Users of a microscope put filters and stops in a tray below the condenser. The tray sits on a carrier that swings aside.

Datum: optical axis; underside of the carrier z = 0; y rearwards.
- Pivot: a 4.96 mm journal at (-27, 22). An 8 mm shoulder bears on the carrier from above at z = 6; a wave washer of 10 mm presses from below.
- Tray: a brass spigot 35.9 mm across and 4 mm deep, under a flange 52 mm across. It is fixed for good on the carrier's top, centred on the axis.
- Swung in, the carrier must stop with the tray centred. The only fixed face near is the rider's front, at y = 28, from x = -8.5 to 8.5 and over the carrier's full height.
- It swings out forwards by at least 70 degrees, with 2.5 N at (30, -18).
- 300 pieces a year.

Pivot and washer set the thickness at 6 mm; the rest is a flat shape, milled from brass, which also solders well to the tray.

The ring has a 36 mm bore for the spigot and is 47 mm across. That leaves a land 5.5 mm wide under the tray's flange for the solder.

The arm to the pivot is 12 mm wide. Round the 5 mm bore it keeps a wall of 3.5 mm, and its round end covers the whole washer. The washer holds the arm up against the shoulder, so the play in the bore does not let the tray droop.

A finger 6 mm wide runs back from the ring to y = 28 and meets the rider; the ring itself stays 4.5 mm clear. The finger touches about 27 mm to the side of the pivot, and the tray's centre lies 34.8 mm from it. An error of 0.1 mm at the stop thus moves the filter by only 0.13 mm. The corners at the ring are rounded to 3.2 mm.

CAD program (build123d, mm):

```python
"""Diaphragm carrier."""

from build123d import *

RIDER_Y = 28
SWING_AT = (-27, 22)
SWING_T = 6
SWING_R = 23.5
STUD_D = 5
TRAY_SEAT = 36
Z = Vector(0, 0, 1)
CUT = Mode.SUBTRACT


def frame(at, along, x_dir=None):
    return Plane(origin=at, x_dir=x_dir, z_dir=along).location


def rod(d, at, along, length, mode=Mode.ADD):
    with Locations(frame(at, along)):
        Cylinder(d / 2, length, align=(Align.CENTER, Align.CENTER, Align.MIN), mode=mode)


def hole(d, at, along, depth):
    rod(d, at, along, depth, CUT)


def arm(to, width):
    """A sketch of an arm with a round end, from the axis to a point."""
    SlotCenterPoint(Vector(to) / 2, to, width)


def blend(sketch, r, radius):
    """Rounds the corners in which arms leave a ring of radius r."""
    fillet([v for v in sketch.vertices() if abs(Vector(v.X, v.Y).length - r) < 1e-4 and abs(v.Y) > 1e-4], radius)


with BuildPart() as carrier:
    with BuildSketch() as plan:
        Circle(SWING_R)
        arm(SWING_AT, 12)
        Rectangle(6, RIDER_Y, align=(Align.CENTER, Align.MIN))  # stop against the rider
        blend(plan, SWING_R, 3.2)
        Circle(TRAY_SEAT / 2, mode=CUT)
    extrude(amount=SWING_T)
    hole(STUD_D, (*SWING_AT, 0), Z, SWING_T)

result = carrier.part
```
